In a pump's power regulator a rocker pushes a small spool against a spring; design the spool. Positions count from the shoulder at the bore's spring end towards the rocker.

- Bore 8 mm. Control port, 4 mm, centred at 8; delivery port, 4 mm, up to 350 bar, at 23. The bore opens at 38.6 into the rocker's chamber, which drains to the case.
- The rocker touches the spool at 43.6 when at rest and pushes it back by up to 2 mm, with up to about 450 N when regulating.
- Spring side: chamber 20.5 mm wide. A fixed ring, open to 17 mm, stands 4.5 mm behind the shoulder and limits the movement. The spring is 15 mm outside, 9.4 inside. This chamber has no drain of its own.

At rest the control port must be open to the case. Pushed back, the spool must first shut it, then connect it to delivery. No seals, very little friction. 1,200 a year.

Fine metering edges at 350 bar need a hard, accurate part, so the spool is turned from 100Cr6, hardened and ground to 7.98 mm for 0.02 mm of play.

- One land, from 7 to 11.2 mm, does the switching. At rest it leaves the control port open by 1 mm to a drain groove. After 1 mm it shuts the port, and after 1.2 mm it starts to open it to the delivery groove.
- The delivery groove runs from 11.2 to 27 mm, so it stays over its port throughout the movement. Beyond it, 11.6 mm of fit seal against the rocker's chamber.
- A 2.5 mm hole runs the whole length, with cross holes in the drain groove and near the tip. It takes the control oil to the case and drains the spring chamber too.
- The 19 mm head is 2.5 mm thick. It rests on the shoulder and meets the ring after 2 mm. An 8.5 mm pilot centres the spring.

Left smooth, the 11.6 mm of fit would miss the need for very little friction. A slight taper could let 350 bar press it against the bore with up to 0.27 × 11.6 × 8 × 35 = 880 N, which at a friction of 0.1 drags by some 90 N. So that fit has three balancing grooves, 0.5 mm wide and 0.5 mm deep, at 30, 33 and 36 mm, which stay in the bore throughout the movement. They even out the pressure round the spool: by the handbook, three grooves leave about 6% of the force, here some 50 N, which drags by 5 N.

The ground diameter ends at the head in an undercut, 1 mm wide and 0.3 mm deep. The wheel can't cut a sharp corner, and the rounded one that it would leave there would keep the head off the shoulder.

CAD program (CadQuery, mm):

```python
"""Power spool."""

from math import radians, sin
import cadquery as cq

EDGE = 0.5
SPOOL_PLAY = 0.02
SWASH = 15
ARM_L = 80
THROW = ARM_L * sin(radians(SWASH / 2))  # the rocker's rounded tip is centred at -THROW, on the same scale as SPOOL_SEAT
POWER_SPOOL_D = 8
SPOOL_SEAT = -58
HEAD_D = 19
HEAD_T = 2.5
P_Y = -35
LINK_Y = -50
POWER_PORT = 4
POWER_OPENING = 1
POWER_OVERLAP = 0.2
TIP_R = 4
SPRING_PILOT_D = 8.5
BALANCE_AT = (30, 33, 36)
BALANCE_W = 0.5
BALANCE_DEPTH = 0.5
UNDERCUT_W = 1
UNDERCUT_DEPTH = 0.3


def band(bore, d, start, end):
    """A ring or a groove."""
    return cq.Workplane("XY", origin=(0, 0, start)).circle(d / 2).circle(bore / 2).extrude(end - start)


def spool_profile(d, length):
    r = (d - SPOOL_PLAY) / 2
    return [(SPRING_PILOT_D / 2 - EDGE, -HEAD_T - 6), (SPRING_PILOT_D / 2, EDGE - HEAD_T - 6), (SPRING_PILOT_D / 2, -HEAD_T),
            (HEAD_D / 2, -HEAD_T), (HEAD_D / 2, 0), (r, 0), (r, length)]


POWER_LAND = LINK_Y - POWER_PORT / 2 + POWER_OPENING - SPOOL_SEAT
POWER_SPOOL = spool_profile(POWER_SPOOL_D, -THROW - TIP_R - SPOOL_SEAT)
POWER_GROOVES = [band(4.5, POWER_SPOOL_D + 1, POWER_LAND - 5, POWER_LAND),
                 band(4.5, POWER_SPOOL_D + 1, POWER_LAND + POWER_PORT + POWER_OVERLAP, P_Y + POWER_PORT - SPOOL_SEAT)]
# balancing grooves even out the pressure round the long fit
POWER_GROOVES += [band(POWER_SPOOL_D - SPOOL_PLAY - 2 * BALANCE_DEPTH, POWER_SPOOL_D + 1, z - BALANCE_W / 2, z + BALANCE_W / 2) for z in BALANCE_AT]
# undercut for the grinding wheel, so that the head rests on the shoulder
POWER_GROOVES += [band(POWER_SPOOL_D - SPOOL_PLAY - 2 * UNDERCUT_DEPTH, POWER_SPOOL_D + 1, 0, UNDERCUT_W)]
# cross holes that take the control oil to the case
POWER_VENTS = (
    cq.Workplane("YZ")
    .pushPoints([(0, z - 2.5) for z in (POWER_LAND, POWER_SPOOL[-1][1])])
    .circle(2 / 2)
    .extrude(POWER_SPOOL_D, both=True)
)

spool = (
    cq.Workplane("XZ")
    .polyline([(0, POWER_SPOOL[0][1]), *POWER_SPOOL, (0, POWER_SPOOL[-1][1])])
    .close()
    .revolve(360, (0, 0, 0), (0, 1, 0))
)
for groove in POWER_GROOVES:
    spool = spool.cut(groove)
spool = spool.faces("<Z").workplane().hole(2.5).cut(POWER_VENTS)

result = spool
```
